Each capacitor has two of these terminals, so we need 400,000 a year. Zero is the phenolic lid's top face, up positive.

Above: a lug with a 5.3 mm hole and an M5 x 0.8 screw that reaches 9.5 mm below the lug seat, tightened to 2 N·m. Keep the seat 1 mm above a vent plug at +1.2 mm. A cable may pull up with 40 N.

Around: the lid is moulded round the part, down to -14.8 mm. The terminals are 12.7 mm apart and need 2.5 mm between them over the surface.

Below: a 0.2 mm aluminium tab, then a 0.76 mm washer, both with 3.2 mm holes, must be fastened tight against the part's foot at -15 mm. The tab holds a soaked roll: no heat. Borate electrolyte, at up to 10 bar in a fault, must neither reach the screw nor corrode the part.

Electrolyte below and a screw above call for one solid aluminium piece with a blind thread. At 400,000 a year it is cold-headed from 1350, then rolled, drilled and tapped.

The body is 8 mm across and 17.5 mm long, with its lug seat at +2.5 mm, 1.3 mm above the vent plug. A 9.6 mm collar, flush with the lid, stops it from being pushed in and leaves 3.1 mm to its twin. Two grooves, 0.4 mm deep, resist the pull and the gas pressure, and seal in the resin. A rolled knurl under the collar takes the torque.

The thread is 10.7 mm deep, so the screw cannot bottom. The 4.2 mm drill runs to 13.1 mm, three pitches further, for the tap.

A 3 mm stub passes through tab and washer and is upset cold to a 4.5 mm head. About 4 mm of metal behind the stub's edge keeps it from punching into the drilled hole. The lug seat sees about 100 MPa at full torque, so repeated tightening needs a test.

The model, in FreeCAD:

```python
"""Post. Tapped blind and knurled under the collar; its stub is upset over tab and washer.

Z points up as in the brief, but the lid's top face, the brief's zero, lies at Z = CAN_L = 80 here.
"""

import FreeCAD as App
import Part
from FreeCAD import Vector
from math import radians, tan

CAN_L = 80
POST_D = 8
POST_H = 2.5
POST_EDGE = 0.3
COLLAR_D = 9.6
THREAD_D, THREAD_PITCH, COUNTERSINK_D = 5, 0.8, 5.4
THREAD_L, DRILL_L, POST_L = 10.7, 13.1, 17.5  # 4 of metal behind the stub bears the riveting
COLLAR_H = 1.5
FOOT_D = 6
GROOVE_D, GROOVE_W, GROOVE_ZS = 7.2, 1, (71, 73)
STUB_D, STUB_EDGE, RIVET_D, RIVET_H = 3, 0.3, 4.5, 0.8
POST_TOP_Z = CAN_L + POST_H
FOOT_Z = POST_TOP_Z - POST_L
DRILL_D = THREAD_D - THREAD_PITCH
TAB_T = 0.2
WASHER_T = 0.76
WASHER_Z = FOOT_Z - TAB_T - WASHER_T


def slope(degrees):
    return tan(radians(degrees))


def post_body():
    """A post's outside: the collar and two grooves lock and seal it in the cover."""
    body = Part.makeCylinder(POST_D / 2, POST_L, Vector(0, 0, FOOT_Z))
    foot_edge = min(body.Edges, key=lambda e: e.CenterOfMass.z)
    body = body.makeChamfer((POST_D - FOOT_D) / 2, [foot_edge])
    top_edge = max(body.Edges, key=lambda e: e.CenterOfMass.z)
    body = body.makeChamfer(POST_EDGE, [top_edge])
    body = body.fuse(Part.makeCylinder(COLLAR_D / 2, COLLAR_H, Vector(0, 0, CAN_L - COLLAR_H)))
    for z in GROOVE_ZS:
        groove = Part.makeCylinder(POST_D / 2, GROOVE_W, Vector(0, 0, z))
        groove = groove.cut(Part.makeCylinder(GROOVE_D / 2, GROOVE_W, Vector(0, 0, z)))
        body = body.cut(groove)
    return body.removeSplitter()


riveted = True

tail_d = RIVET_D if riveted else STUB_D
tail_l = RIVET_H * (RIVET_D / tail_d) ** 2
point = DRILL_D / 2 / slope(118 / 2)

post = post_body()  # the rolled knurl is drawn plain
stub = Part.makeCylinder(STUB_D / 2, FOOT_Z - WASHER_Z, Vector(0, 0, WASHER_Z))
tail = Part.makeCylinder(tail_d / 2, tail_l, Vector(0, 0, WASHER_Z - tail_l))
tail_edge = min(tail.Edges, key=lambda e: e.CenterOfMass.z)
tail = tail.makeChamfer(STUB_EDGE, [tail_edge])
post = post.fuse(stub).fuse(tail).removeSplitter()

drill = Part.makeCylinder(DRILL_D / 2, DRILL_L, Vector(0, 0, POST_TOP_Z - DRILL_L))
thread = Part.makeCylinder(THREAD_D / 2, THREAD_L, Vector(0, 0, POST_TOP_Z - THREAD_L))
sink_h = COUNTERSINK_D / 2 / slope(90 / 2)
countersink = Part.makeCone(0, COUNTERSINK_D / 2, sink_h, Vector(0, 0, POST_TOP_Z - sink_h))
drill_point = Part.makeCone(0, DRILL_D / 2, point, Vector(0, 0, POST_TOP_Z - DRILL_L - point))
for tool in (drill, thread, countersink, drill_point):
    post = post.cut(tool)

result = post.removeSplitter()
Part.show(result)
```
